Joins a folding drone arm to the hub. Origin: middle of the arm's stop face, halfway between the hub plates; x outwards, z up, mm.

- Plates 30 apart; each takes M3 x 8 screws at x = -19 and -38.5, y = ±21.
- The hinge's own axes rise 6° outwards and lean 14° about x, the pin's top towards +y. The next four points use them.
- A hardened 6 x 30 pin, fixed in this part, stands at y = -17.5. The arm's fork is 15.7 wide, its floor 7 from the pin. A 1 mm rubber washer on each side is squeezed by 0.15. The arm stops at 120°.
- A 4 mm draw link pulls 530 N on a 7 x 14 cross barrel at (-6, 19.5), and swings out 35°.
- Leads pass along x in a 12 mm liner, 19 long.
- Lift puts 35 N m on the pin.
- Damp sea air; 1,200 a year.

The pin stays pressed in for good, in the damp. That rules out 7075-T6, which can crack under lasting stress, so I mill the block from 6061-T6: the foot square to the hub, the nose on an angle plate.

The foot is a U. Two 10 mm legs take the screws from both plates, and the leads run between them.

Fork and washers leave a 14 mm tongue. On that length 35 N m presses the pin's hole with up to about 190 MPa, below yield. The knuckle's 6.5 mm radius clears the fork's floor by 0.5 mm, and a flank beside it stops the arm at 120°.

The outer face is relieved by 0.5 mm except for a pad beside the link, so the link pulls the arm straight onto its stop. The barrel has 2 mm of metal round it. The link's slot is 4.4 mm wide, and its ends limit the swing. A 17 x 24 mm boss surrounds the lead way, whose mouth is flared.

The part in build123d (millimetres):

```python
"""Hinge block."""

import math
from collections import namedtuple
from build123d import *

Hole = namedtuple("Hole", "at along d depth kind through fine", defaults=("drill", True, None))
UP = (0, 0, 1)
DOWN = (0, 0, -1)
LEFT = (-1, 0, 0)
STANDING = (Align.CENTER, Align.CENTER, Align.MIN)
PITCH = {2: 0.4, 2.5: 0.45, 3: 0.5, 4: 0.7, 6: 1}
PRESS = 0.02
LEAD_IN = 0.3


def polar(r, angle):
    return r * math.cos(math.radians(angle)), r * math.sin(math.radians(angle))


def spot(frame, *p):
    return tuple((frame * Pos(*p)).position)


def way(frame, v):
    return tuple(Vector(spot(frame, *v)) - frame.position)


def facing(at, z, x=None):
    return Plane(origin=at, z_dir=z, x_dir=x).location


HUB_ROOM = 30
RISE = 6
FOLD = 120
HINGE_LEAN = 14  # a folded arm passes over its neighbour's root
NOSE = Rot(0, -RISE, 0) * Rot(-HINGE_LEAN, 0, 0)
FOOT_HALF, FOOT_FACE, FOOT_BACK, FOOT_WALL, FOOT_LEG = 26, -11, -43, 6, 10
FOOT_BOLTS = [(x, y) for x in (-19, -38.5) for y in (21, -21)]
PIN_Y = -17.5
PIN_D = 6
KNUCKLE_R = 6.5
TONGUE_T = 14
HEEL_FROM = 1.5
HEEL_TO = 4.5
FORK_GAP = 0.5
BOSS_W = 17
BOSS_H = 24
STOP_PAD_Y = 12
FACE_RELIEF = 0.5
WIRE_WAY = 12
FLARE = 1
BLOCK_LINER_L = 19
LATCH_X = -6
LATCH_Y = 19.5
BARREL_D = 7
BARREL_WALL = 2
LINK_D = 4
LINK_L = 33
LINK_SLOT = 4.4
LINK_SWING = 35
LEG_D = 12


def outline(points, plane=Plane.XY):
    """A polygon; a third number rounds that corner."""
    with BuildSketch(plane) as sketch:
        Polygon(*[p[:2] for p in points], align=None)
        for x, y, *radius in points:
            if radius:
                fillet(sketch.vertices().sort_by_distance((x, y, 0))[0], radius[0])
    return sketch.sketch


def both_sides(half):
    return half + [(p[0], -p[1], *p[2:]) for p in reversed(half)]


def rod(at, along, d, length, mode=Mode.ADD):
    with Locations(facing(at, along)):
        Cylinder(d / 2, length, align=STANDING, mode=mode)


def led_in(h):
    """Bores, seats and sockets have a chamfered mouth."""
    return h.d > LINK_D if h.kind in ("ream", "bore", "mouth") else h.kind == "flat" and h.d > LEG_D and not h.through


def drill(holes):
    for h in holes:
        if h.depth:
            rod(h.at, h.along, h.d, h.depth, Mode.SUBTRACT)
        if led_in(h):
            with Locations(facing(h.at, h.along)):
                Cone(h.d / 2 + LEAD_IN, h.d / 2 - LEAD_IN, 2 * LEAD_IN, align=STANDING, mode=Mode.SUBTRACT)
        if h.kind == "tap" and not h.through:
            rod(h.at, h.along, h.d - PITCH[h.d], h.depth + 3 * PITCH[h.d], Mode.SUBTRACT)


def holes(points, d):
    with Locations(*points):
        Circle(d / 2, mode=Mode.SUBTRACT)


BLOCK_WAY = Hole(spot(NOSE, -FACE_RELIEF, 0, 0), way(NOSE, LEFT), WIRE_WAY, BLOCK_LINER_L)
BLOCK_HOLES = [Hole((x, y, s * HUB_ROOM / 2), (0, 0, -s), 3, 8, "tap", False) for x, y in FOOT_BOLTS for s in (1, -1)] + [
    BLOCK_WAY, Hole(spot(NOSE, 0, PIN_Y, TONGUE_T / 2), way(NOSE, DOWN), PIN_D - PRESS, TONGUE_T, "ream"),
    Hole(spot(NOSE, LATCH_X, LATCH_Y, TONGUE_T / 2), way(NOSE, DOWN), BARREL_D, TONGUE_T, "ream")]
LUG_R = BARREL_D / 2 + BARREL_WALL


def flare(h):
    with Locations(facing(h.at, h.along)):
        Cone(h.d / 2 + FLARE, h.d / 2 - FLARE, 2 * FLARE, align=STANDING, mode=Mode.SUBTRACT)


def hinge_nose():
    flank, along = Vector(polar(1, 90 - FOLD)), Vector(polar(1, -FOLD))
    toe, heel = (Vector(0, PIN_Y) + flank * (KNUCKLE_R + FORK_GAP) + along * k for k in (HEEL_FROM, HEEL_TO))
    start, end = (spot(Pos(0, PIN_Y), *polar(KNUCKLE_R, a))[:2] for a in (105 - FOLD, 58))
    outer, inner, t, b = LATCH_Y + LUG_R, PIN_Y + KNUCKLE_R, TONGUE_T / 2, BOSS_W / 2
    with BuildPart() as part:
        end_view = both_sides([(outer, t), (b, t, 2.5), (b, BOSS_H / 2, 2), (-b, BOSS_H / 2, 2), (-b, t, 2.5), (heel.Y, t)])
        extrude(outline(end_view, Plane.YZ.offset(FOOT_FACE)), KNUCKLE_R + 1 - FOOT_FACE)
        with BuildSketch():
            add(outline([(FOOT_FACE, heel.Y), (heel.X, heel.Y), (toe.X, toe.Y), start, (0, PIN_Y), end, (KNUCKLE_R * math.tan(math.radians(16)), inner),
                         (-FACE_RELIEF, inner), (-FACE_RELIEF, STOP_PAD_Y), (0, STOP_PAD_Y), (0, outer, LUG_R), (FOOT_FACE, outer)]))
            with Locations((0, PIN_Y)):
                Circle(KNUCKLE_R)
        extrude(amount=BOSS_H, both=True, mode=Mode.INTERSECT)
    return part.part


def link_slot():
    """The room that the link sweeps; its ends are the link's stops."""
    with BuildPart() as part:
        with BuildSketch(Plane.XZ):
            Rectangle(LINK_L / 2, LINK_SLOT, align=(Align.MIN, Align.CENTER))
        revolve(axis=Axis.Z, revolution_arc=LINK_SWING)
        for angle in (0, LINK_SWING):
            with BuildSketch(Plane(facing((0, 0, 0), (*polar(1, angle), 0), UP))):
                SlotOverall(LINK_SLOT, LINK_D)
            extrude(amount=LINK_L / 2)
    return part.part


inner, wall = FOOT_HALF - FOOT_LEG, FOOT_FACE - FOOT_WALL
with BuildPart() as part:
    with BuildSketch():
        add(outline(both_sides([(0, FOOT_HALF), (FOOT_BACK, FOOT_HALF, 4), (FOOT_BACK, inner, 4), (wall, inner, 4.5)])))
        holes([(-28.7, s * (FOOT_HALF + 0.5)) for s in (1, -1)], 13)
    extrude(amount=HUB_ROOM / 2, both=True)
    split(bisect_by=Plane(origin=spot(NOSE, FOOT_FACE, 0, 0), z_dir=way(NOSE, LEFT)))
    add(NOSE * hinge_nose())
    drill(BLOCK_HOLES)
    flare(BLOCK_WAY)
    add(NOSE * Pos(LATCH_X, LATCH_Y, 0) * link_slot(), mode=Mode.SUBTRACT)

result = part.part
```
